The left flank of a quadcopter's electronics bay needs a cover. Datum: the middle post's axis on the bottom plate's upper face; x inboard, y forward, z up.

- It is lowered onto three standing 5 mm posts: (0, 0) from z = 0, and (11.3, 62.1) and (11, -61.3) from z = 8.5. The top deck closes at z = 30.
- A speed controller lies at y 9 to 52, z 5.6 to 7.2, its outer edge at x = -1. It sheds about 7 W, and 36 W in bursts, and relies on air from flight.
- Motor wires enter round both ends, below z = 14.
- Two battery straps, 25 x 2 mm, cross just under the top deck at y = 32 and y = -29.
- A video unit's USB-C socket is at y = -35.6, z = 2.4, with a card slot above it at y -37 to -25, z 6. Both stay reachable.
- Stones and stalks strike it on landing.
- 2,000 a year.

The speed controller relies on moving air, so the scoops come first. Two open forward and stand 2.6 mm proud beside the board. Three more, 2 mm proud, open to the rear behind it and let the air out.

I mould the panel in TPU with a 1.6 mm wall, so it gives under a stone. Each post has two eyes with 5.2 mm bores. The lower one is countersunk from below and finds the post as the panel comes down. The sill's inner edge reaches 0.3 mm in past the speed controller's edge, so bow the sill outward by hand as it passes the board, on the way down and on the way up.

The end walls stop at z = 14.5, above the motor wires, so the panel comes off without unsoldering. Two notches in the upper edge, at least 35 mm long and 3.4 mm deep, pass the straps. A notch in the lower edge, 21 mm long and 7.7 mm high, bares the USB socket and the card slot. Stalks can enter at these openings; that is the price of access.

The part in CadQuery (millimetres):

```python
"""Left side panel, drawn as the right one and mirrored. The origin is the aircraft's; the brief's datum lies at (-21, 18.3, 13)."""

import cadquery as cq

FOOT_H = 13
DECK_GAP = 30
FLOOR = FOOT_H  # upper face of the bottom plate, underside of the arms
CEILING = FLOOR + DECK_GAP
FRONT_POST = (9.7, 80.4)
WAIST_POST = (21, 18.3)
REAR_POST = (10, -43)
POST_D = 5
EYE_R = 3.8
EYE_BORE = POST_D + 0.2
EYE_T = 2.4
EYE_MOUTH = 0.5
PANEL_WALL = 1.6
SIDE_PANEL_PLAN = [(FRONT_POST[0], 85.7), (23.5, 73), (26, 70), (26, 24), (25.3, 22.5), (25.3, 14.5), (22.5, 11), (22.5, -38.2), (REAR_POST[0], -48)]
SIDE_SLOT_ROWS, SIDE_SLOT = [19.2, 23.9, 28.6, 33.3], (49.7, 9.6, 2.2)
INTAKES, INTAKE_SPAN, INTAKE_RISE = [31.8, 59.4], (17.2, 35.2), 2.6
GILLS, GILL_SPAN, GILL_RISE = [10, -7, -24], (21.5, 38.6), 2
SCOOP_RAMP, SCOOP_MOUTH, SCOOP_HIP = 7.2, 3.2, 2.4
CORNER_INTAKE = [(70.2, 17.6), (71.5, 16.6), (71.5, 34), (70.2, 32)]
WAIST_PAD = (25.8, 14.9, 22.1, 27.5)  # outer face, from, to, lower edge
END_VENTS, END_VENT_ROWS, END_VENT_H = [(78, 7), (-42.1, 6)], [33, 37], 1.8  # middle, length
STRAP_NOTCHES = [(69.5, 30, 37.8), (11.5, -32, 39.6)]  # from, to, sill
USB_NOTCH = (-2.8, -24, 20.7)
WIRE_DOOR = 27.5  # the end walls stop here, above the motor wires


def up(points, z0, z1):
    """Extrudes a plan (x, y) from z0 to z1."""
    return cq.Workplane("XY", origin=(0, 0, z0)).polyline(points).close().extrude(z1 - z0)


def across(points, x0, x1):
    """Extrudes a side view (y, z) from x0 to x1."""
    return cq.Workplane("YZ", origin=(x0, 0, 0)).polyline(points).close().extrude(x1 - x0)


def along(points, y0, y1):
    """Extrudes a front view (x, z) from y0 to y1."""
    return cq.Workplane("XZ", origin=(0, y0, 0)).polyline(points).close().extrude(y0 - y1)


def eye(post, root, z0, z1):
    """A flat lug that reaches from the points root round a standoff."""
    ring = cq.Workplane("XY", origin=(*post, z0)).circle(EYE_R).extrude(z1 - z0)
    return ring.union(up([(post[0], post[1] + EYE_R), *root, (post[0], post[1] - EYE_R)], z0, z1))


def eye_pin(post, face, way):
    """The room for a standoff that enters a row of eyes at the height face, from above (way 1) or below (-1), through a countersunk mouth."""
    r = EYE_BORE / 2
    profile = [(0, -DECK_GAP - 2), (r, -DECK_GAP - 2), (r, -1.5 * EYE_MOUTH), (r + EYE_MOUTH, 0), (r + EYE_MOUTH, 50), (0, 50)]
    return (
        cq.Workplane("XZ")
        .polyline([(x, face + way * z) for x, z in profile])
        .close()
        .revolve(360, (0, 0, 0), (0, 1, 0))
        .translate((*post, 0))
    )


def scoops():
    """Wall, start, direction, lower and upper edge, and rise of each scoop: two open forward, three to the rear."""
    return [(SIDE_PANEL_PLAN[2][0], y, 1, *INTAKE_SPAN, INTAKE_RISE) for y in INTAKES] + [(SIDE_PANEL_PLAN[-2][0], y, -1, *GILL_SPAN, GILL_RISE) for y in GILLS]


def side_panel_skin(inset=0):
    """The solid inside the right side panel's outer face, or inside a face inset from it."""
    (x0, y0), (x1, y1), (x2, y2), (x3, y3) = *SIDE_PANEL_PLAN[:2], *SIDE_PANEL_PLAN[-2:]
    plan = [(2 * x0 - x1, 2 * y0 - y1), *SIDE_PANEL_PLAN[1:-1], (2 * x3 - x2, 2 * y3 - y2)]
    points = [(-20, plan[0][1]), *plan, (-20, plan[-1][1])]
    skin = cq.Workplane("XY", origin=(0, 0, -10)).polyline(points[::-1]).close()
    if inset:
        skin = skin.offset2D(-inset, "intersection")
    skin = skin.extrude(80)

    sill = [(23.5, -10), (23.5, FLOOR), (26.1, 17), (32, 17), (32, -10)]
    shoulder = [(26.1, 35.4), (24.7, 38), (24.7, 70), (32, 70), (32, 35.4)]
    skin = skin.cut(along([(x - 1.15 * inset, z) for x, z in sill], 25.5, 75))  # bevel along the sill
    skin = skin.cut(along([(x - 1.15 * inset, z) for x, z in shoulder], 25.5, 75))

    for wall, y, way, z0, z1, rise in scoops():
        x = wall - inset
        end = y + way * (SCOOP_RAMP + SCOOP_MOUTH)
        ramp = up([(x - 0.5, y), (x, y), (x + rise, y + way * SCOOP_RAMP), (x, end), (x - 0.5, end)], z0, z1)
        hips = along(
            [(x - 0.5, z0), (x, z0), (x + rise + 0.1, z0 + SCOOP_HIP), (x + rise + 0.1, z1 - SCOOP_HIP), (x, z1), (x - 0.5, z1)],
            y - 12,
            y + 12,
        )
        skin = skin.union(ramp.intersect(hips))
    return skin


def side_panel_pins():
    return [eye_pin(FRONT_POST, WIRE_DOOR + 1, -1), eye_pin(WAIST_POST, FLOOR + 1, -1), eye_pin(REAR_POST, WIRE_DOOR + 1, -1)]


def side_panel():
    front, back = SIDE_PANEL_PLAN[0][1], SIDE_PANEL_PLAN[-1][1]
    (a0, a1, sill_a), (b0, b1, sill_b) = STRAP_NOTCHES
    u0, u1, lintel = USB_NOTCH
    side = [(front, WIRE_DOOR), (front, CEILING), (a0 + 2, CEILING), (a0 - 1, sill_a), (a1 + 3, sill_a), (a1, CEILING), (b0, CEILING), (b0 - 2.5, sill_b), (b1 + 2.5, sill_b), (b1, CEILING),
            (back, CEILING), (back, WIRE_DOOR), (-37.9, WIRE_DOOR), (-37.9, FLOOR), (u1 - 1, FLOOR), (u1, lintel), (u0, lintel), (u0 + 1, FLOOR), (72.5, FLOOR), (72.5, WIRE_DOOR)]
    panel = side_panel_skin().cut(side_panel_skin(PANEL_WALL)).intersect(across(side, FRONT_POST[0], 32))

    for z in (WIRE_DOOR + 1, CEILING - 1 - EYE_T):
        panel = panel.union(eye(FRONT_POST, [(11, 82.5), (18.2, FRONT_POST[1] - EYE_R)], z, z + EYE_T))
        panel = panel.union(eye(REAR_POST, [(20, REAR_POST[1] + EYE_R), (11.5, -45.2)], z, z + EYE_T))
    for z in (FLOOR + 1, CEILING - 1 - EYE_T):
        panel = panel.union(eye(WAIST_POST, [(24.6, WAIST_POST[1] + EYE_R), (24.6, WAIST_POST[1] - EYE_R)], z, z + EYE_T))
    for pin in side_panel_pins():
        panel = panel.cut(pin)

    x, y0, y1, z0 = WAIST_PAD
    panel = panel.union(cq.Workplane("XY", origin=(x - 1, y0, z0)).box(1, y1 - y0, CEILING - z0, centered=False))

    panel = panel.cut(across(CORNER_INTAKE, 20, 32))
    panel = panel.cut(
        cq.Workplane("YZ", origin=(20, 0, 0))
        .pushPoints([(SIDE_SLOT[0], z) for z in SIDE_SLOT_ROWS])
        .slot2D(*SIDE_SLOT[1:])
        .extrude(12)
    )
    for _, y, way, z0, z1, _ in scoops():
        near, far = y + way * (SCOOP_RAMP + 0.6), y + way * (SCOOP_RAMP + SCOOP_MOUTH - 0.5)
        panel = panel.cut(across([(near, z0 + SCOOP_HIP + 0.6), (far, z0 + 1.4), (far, z1 - 1.4), (near, z1 - SCOOP_HIP - 0.6)], 19, 32))
    for y, length in END_VENTS:
        panel = panel.cut(
            cq.Workplane("YZ", origin=(10, 0, 0))
            .pushPoints([(y, z) for z in END_VENT_ROWS])
            .slot2D(length, END_VENT_H)
            .extrude(20)
        )
    return panel


result = side_panel().mirror("YZ")
```
